Needed: a shaft that joins a gearmotor to a friction roller above it. Heights are from the motor's face, in mm.
- Motor shaft: 6 across, up to z 21, with a flat 2.5 from its axis from z 9 upward. The motor's boss, 12 across, ends at z 6.
- Fixed bronze housing: a space 11.8 across from z 7 to 15.5, then a bearing of 10 up to z 22.3.
- On top go a splash skirt, bore 5.2, from z 23.5 to 27; a rubber sleeve, bore 4.7, up to z 46.5; and a cap held by an M3 countersunk screw that reaches down to z 39. All must come off upward.
- Load: 9 N and 7.5 N at right angles, centred at z 40; torque 45 mN m.
- 120 rpm, in short moves, with buffer splashes near the top.
- 2,500 a year.

Splashes reach the upper end, so the shaft is stainless, in the free-cutting grade 303, and turned.

It is 40 mm long and starts 0.5 mm above the motor's boss. A socket 15.5 mm deep takes the motor shaft with 1 mm to spare at its end. The hub round it is 11 mm across, which gives an M3 set screw 2.5 mm of wall; the screw bears on the flat at z 11.5.

Above the hub, the journal is 9.95 mm for the bearing of 10. It takes the side load, but doesn't keep all of it from the gearbox: the load is centred 17.7 mm above the bearing's top edge, and levers the motor shaft against the motor's own bearing. With that bearing in the boss, at about z 3, it gets 11.7 × 17.7 / 19.3, or about 11 N, and the gearmotor must be rated for that.

The shoulder at z 23.5 carries the skirt. The end above it is 5 mm across and knurled, to grip the stretched sleeve. The two loads make 11.7 N, at 16.5 mm from the shoulder: 193 N mm, or about 15 MPa. An M3 thread in the tip holds the cap, so one screw frees everything above.

The model, in build123d:

```python
"""Roller shaft. z = 0 is its lower end, 6.5 above the motor's face.

DECK_Z, SKIRT_Z, CARRIER_Z, SHAFT_Z and ROLLER_TOP are heights in the whole machine, where the motor's face lies at 58.
"""

import math
from build123d import *

UP = (Align.CENTER, Align.CENTER, Align.MIN)
CUT, FLIP = Mode.SUBTRACT, Rot(180, 0, 0)


def tan(degrees):
    return math.tan(math.radians(degrees))


DECK_Z = 79
KERB = (2, 2)
ROLLER_TOP = 107
CAP_HEIGHT = 2.5
SKIRT_Z = DECK_Z + KERB[1] + 0.5  # the skirt runs 0.5 above a kerb, a raised edge on the machine's deck round the shaft
CARRIER_Z = 58
MOTOR_BOSS = (12, 6)
MOTOR_SHAFT = (6, 21)
ROLLER_JOURNAL_D = 10
SHAFT_Z, SHAFT_HUB_D, SHAFT_HUB, SHAFT_TIP_D, SET_SCREW_Z = CARRIER_Z + MOTOR_BOSS[1] + 0.5, 11, 8, 5, 5


def half_section(points, cove=0):
    """The section of a round piece, from (radius, z) corners; cove rounds the inside ones."""
    with BuildSketch(Plane.XZ) as section:
        outline = Polygon(*points, align=None).face()
        if cove:
            ring = [Vector(p) for p in points]
            sides = [(at, (before - at).normalized(), (after - at).normalized()) for before, at, after in zip(ring[-1:] + ring, ring, ring[1:] + ring)]
            inside = [at for at, a, b in sides if a.get_angle(b) < 140 and not outline.is_inside(at + (a + b) * 0.1)]
            fillet([section.vertices().sort_by_distance(at)[0] for at in inside], cove)
    return section.sketch


TAP_DRILL = {3: 2.5, 4: 3.3, 5: 4.2, 6: 5}
PITCH = {3: 0.5, 4: 0.7, 5: 0.8, 6: 1}


def tapped(thread, depth, spare=2):
    """The section of a blind tapped hole that is entered at z = 0 and runs upward."""
    core, full = TAP_DRILL[thread] / 2, depth - spare * PITCH[thread]
    return half_section([(0, 0), (thread / 2, 0), (thread / 2, full), (core, full), (core, depth), (0, depth + core / tan(59))])


SHAFT_SHOULDER, SHAFT_LENGTH, SHAFT_SOCKET, SHAFT_TAP_DEPTH = SKIRT_Z - SHAFT_Z, ROLLER_TOP - CAP_HEIGHT - SHAFT_Z, 15.5, 9.5
SHAFT_OUTSIDE = [(SHAFT_HUB_D / 2, 0), (SHAFT_HUB_D / 2, SHAFT_HUB), (ROLLER_JOURNAL_D / 2 - 0.025, SHAFT_HUB), (ROLLER_JOURNAL_D / 2 - 0.025, SHAFT_SHOULDER - 0.4), (ROLLER_JOURNAL_D / 2 - 0.425, SHAFT_SHOULDER),
                 (SHAFT_TIP_D / 2 + 0.04, SHAFT_SHOULDER), (SHAFT_TIP_D / 2 + 0.04, SHAFT_LENGTH - 0.3), (SHAFT_TIP_D / 2 - 0.26, SHAFT_LENGTH)]
SOCKET_MOUTH = 0.3

bore = MOTOR_SHAFT[0] / 2
with BuildPart() as shaft:
    revolve(half_section(SHAFT_OUTSIDE + [(0, SHAFT_LENGTH), (0, SHAFT_SOCKET + bore / tan(59)), (bore, SHAFT_SOCKET), (bore, SOCKET_MOUTH), (bore + SOCKET_MOUTH, 0)]))
    revolve(Pos(0, 0, SHAFT_LENGTH) * FLIP * tapped(3, SHAFT_TAP_DEPTH), mode=CUT)
    with Locations(Plane.YZ * Pos(0, SET_SCREW_Z)):
        Cylinder(1.5, SHAFT_HUB_D, align=UP, mode=CUT)

result = shaft.part
```
